This gear turns the floor roller of a robot vacuum at 1,000 rpm, with 0.04 N m in normal running and 0.15 N m when the roller jams. Measure along its axis from the roller-side face of its ball bearing, which has a 10 mm bore and is 4 mm wide. An acetal idler gear drives it from 18 mm away: 30 teeth, module 0.6, 20°, profile shift −0.3, with its face from 4.5 to 8.3 mm. The gearbox cover offers a 4.2 mm hole from 13.1 to 16.0 mm. From the other side comes the roller's square peg, 5 mm across, with its tip at 4.0 mm. The owner tilts the roller out to clean it, so the peg must leave at an angle. Yearly need: 100,000.

One moulding does three jobs here: gear, shaft and coupling. It is nylon, which runs well against the acetal idler.

The ratio to the idler is one to one, so it has 30 teeth of module 0.6 with a shift of +0.3 to match. A jam puts 0.15 / 0.009 = 17 N on the teeth. On a 3.8 mm face with a form factor near 0.36 that is about 20 MPa.

The journal is 10.04 mm across and presses into the bearing; a collar stops it against the inner ring. At the far end a 4 mm stub runs in the cover's hole, so the gear can't tip under the tooth load.

The socket is 5 mm square at its floor and flares by 5° a side to about 6 mm at its mouth. The peg can therefore tilt as it leaves. A thin core hole runs on into the shaft to keep the walls even as they cool.

The part in build123d (millimetres):

```python
"""Drive gear. z points away from the roller, and z = 0 lies 0.5 mm to the roller's side of the bearing's face, so levels here are 0.5 mm more than the brief's."""

import math
from build123d import *

DRAFT, STEEP = 0.7, 0.55                      # degrees; the second on deep walls and pins
STAGES = [(0.5, 12, 40), (0.6, 14, 39), (0.7, 12, 36), (0.8, 14, 28)]  # module, pinion, wheel of the robot's gear stages; this gear takes only the second one's module
SHIFT, BACKLASH = 0.3, 0.16                   # in modules
FLOOR_Z = 4.5
PEG = 5
ROLLER_BEARING = (10, 15, 4)
DRIVE_TEETH = 30


def polar(r, angle, about=(0, 0)):
    return (about[0] + r * math.cos(math.radians(angle)), about[1] + r * math.sin(math.radians(angle)))


def discs(r, *spots):
    with BuildSketch() as s:
        with Locations(*[tuple(p[:2]) for p in spots or [(0, 0)]]):
            Circle(r)
    return s.sketch


def outline(*corners):
    """A polygon; a third number rounds that corner."""
    points = [tuple(c[:2]) for c in corners]
    if sum(a[0] * b[1] - a[1] * b[0] for a, b in zip(points, points[1:] + points[:1])) < 0:
        points.reverse()
    with BuildSketch() as s:
        Polygon(*points, align=None)
        for c in corners:
            if len(c) > 2 and c[2]:
                fillet(s.vertices().sort_by_distance((c[0], c[1], 0))[0], c[2])
    return s.sketch


def slab(x0, x1, y0, y1, r=0):
    return outline((x0, y0, r), (x1, y0, r), (x1, y1, r), (x0, y1, r))


def prism(sketch, z0, z1, draft=DRAFT, on=Plane.XY):
    """The sketch, true to size at z0, drawn out to z1 and narrowing by the draft (widening, if that is negative)."""
    solids = []
    for face in sketch.faces():
        solid = Solid.extrude(Pos(0, 0, z0) * face, (0, 0, z1 - z0))
        if draft:
            sides = [f for f in solid.faces() if f.bounding_box().size.Z > abs(z1 - z0) / 2]
            solid = solid.draft(sides, Plane((0, 0, z0), z_dir=(0, 0, z1 - z0)), draft)
        solids.append(on.location * solid)
    return Part(solids)


def pad(sketch, z0, z1, draft=DRAFT, on=Plane.XY):
    add(prism(sketch, z0, z1, draft, on))


def pocket(sketch, z0, z1, draft=DRAFT, on=Plane.XY):
    add(prism(sketch, z0, z1, draft, on), mode=Mode.SUBTRACT)


def turned(*profile, at=(0, 0)):
    """A solid of revolution about z from (r, z) corners."""
    return Pos(*at) * Solid.revolve((Plane.XZ * outline(*profile)).face(), 360, Axis.Z)


def teeth(module, count, shift):
    """Involute spur teeth of 20 degrees, the first on +x."""
    pitch, alpha = module * count / 2, math.radians(20)
    base, tip, root = pitch * math.cos(alpha), pitch + module * (1 + shift), pitch - module * (1.25 - shift)

    def half(r):
        roll = math.acos(min(base / r, 1))
        return math.degrees((math.pi / 2 + 2 * shift * math.tan(alpha) - BACKLASH / 2) / count + math.tan(alpha) - alpha - math.tan(roll) + roll)

    edges = []
    for at in (360 * k / count for k in range(count)):
        edges += [Edge.make_three_point_arc(*[polar(r, at - half(r)) for r in (root, pitch, tip)]),
                  Edge.make_line(polar(tip, at - half(tip)), polar(tip, at + half(tip))),
                  Edge.make_three_point_arc(*[polar(r, at + half(r)) for r in (tip, pitch, root)]),
                  Edge.make_line(polar(root, at + half(root)), polar(root, at + 360 / count - half(root)))]
    return Sketch([Face(Wire(edges))])


DRIVE_STAGE = (STAGES[1][0], 0, DRIVE_TEETH)


def square(size):
    return slab(-size / 2, size / 2, -size / 2, size / 2, 0.6)


with BuildPart() as p:
    pad(teeth(DRIVE_STAGE[0], DRIVE_TEETH, SHIFT), 5, 8.8, 0)
    r = ROLLER_BEARING[0] / 2 + 0.02
    add(turned((0, -0.5), (r - 0.3, -0.5), (r, -0.2), (r, FLOOR_Z), (r + 0.6, FLOOR_Z), (r + 0.6, 5), (0, 5)))
    pad(discs(3), 8.8, 13.4, STEEP)
    pad(discs(2), 13.4, 16.2, 0)
    pocket(square(PEG), 5, -0.5, -5)  # flared, so that the roller can be tilted out
    pocket(discs(1.2), 5, 12.5, STEEP)

result = p.part
```
